A curved brake track has to be held behind a fixed column, and this part carries it. Forty a year, indoors, wiped down wet.

Datum: the column's centre, with "rear" as zero angle.
- Column: stainless 304, 152.4 square, outer corners R 9.5.
- Track: a band of inner radius 235, 75 high, covering 190° centred on the rear.
- Two stop blocks stand on top of your part. Each has a 44 × 19 foot centred 159 out, 62° either side of the rear, with its long side on a line turned 45° from the rear.

A brake drags on the band with 650 N. A swinging boom hits a stop block with an estimated 5 kN, 38 above your top face. Nothing loads the front half.

The load sits behind the column, so the part is a flat plate that grips three sides of the tube and ends 20 in front of its centre. It is pushed on from the rear and welded. The slot is 0.4 wider than the tube for fit-up.

Three spokes run out to radius 235, one to the rear and two at 60° from it. The outer two pass under the stop blocks, and their 44 width holds the whole turned foot.

I laser-cut it from 15.88 plate in 304, which welds to the column and stands the wet. The blow acts 35 outside the hub: 5 kN × 35 = 175 N m, or 34 MPa in the spoke. Acting 46 above mid-plate, it also twists the spoke with 230 N m, about 80 MPa in shear. That twist, not the brake's 650 N, is what the thickness is for.

CAD program (build123d, mm):

```python
"""Spider. The origin is the column's centre, at the plate's underside; the rear is -X, so the brief's 0 degrees is 180 here."""

from build123d import *

T16 = 15.88
WELD_GAP = 0.4  # the slot is this much wider than the tube
POST = 152.4
POST_R = 9.5
BAND_R = 235
SPIDER_HUB = 215
SPOKE_W = 44
SPOKE_ANGLE = 60
CUT = Mode.SUBTRACT


def pm(offset, middle=0):
    return (middle - offset, middle + offset)


with BuildPart() as spider:
    with BuildSketch():
        RectangleRounded(SPIDER_HUB, SPIDER_HUB, 30)
        with Locations((20, 0)):
            Rectangle(SPIDER_HUB, SPIDER_HUB, align=(Align.MIN, Align.CENTER), mode=CUT)
        with Locations(*[Rot(0, 0, angle) for angle in (180, *pm(SPOKE_ANGLE, 180))]):
            Rectangle(BAND_R + 10, SPOKE_W, align=(Align.MIN, Align.CENTER))
        Circle(BAND_R, mode=Mode.INTERSECT)
        RectangleRounded(POST, POST + WELD_GAP, POST_R - 2, mode=CUT)
    extrude(amount=T16)

result = spider.part
```
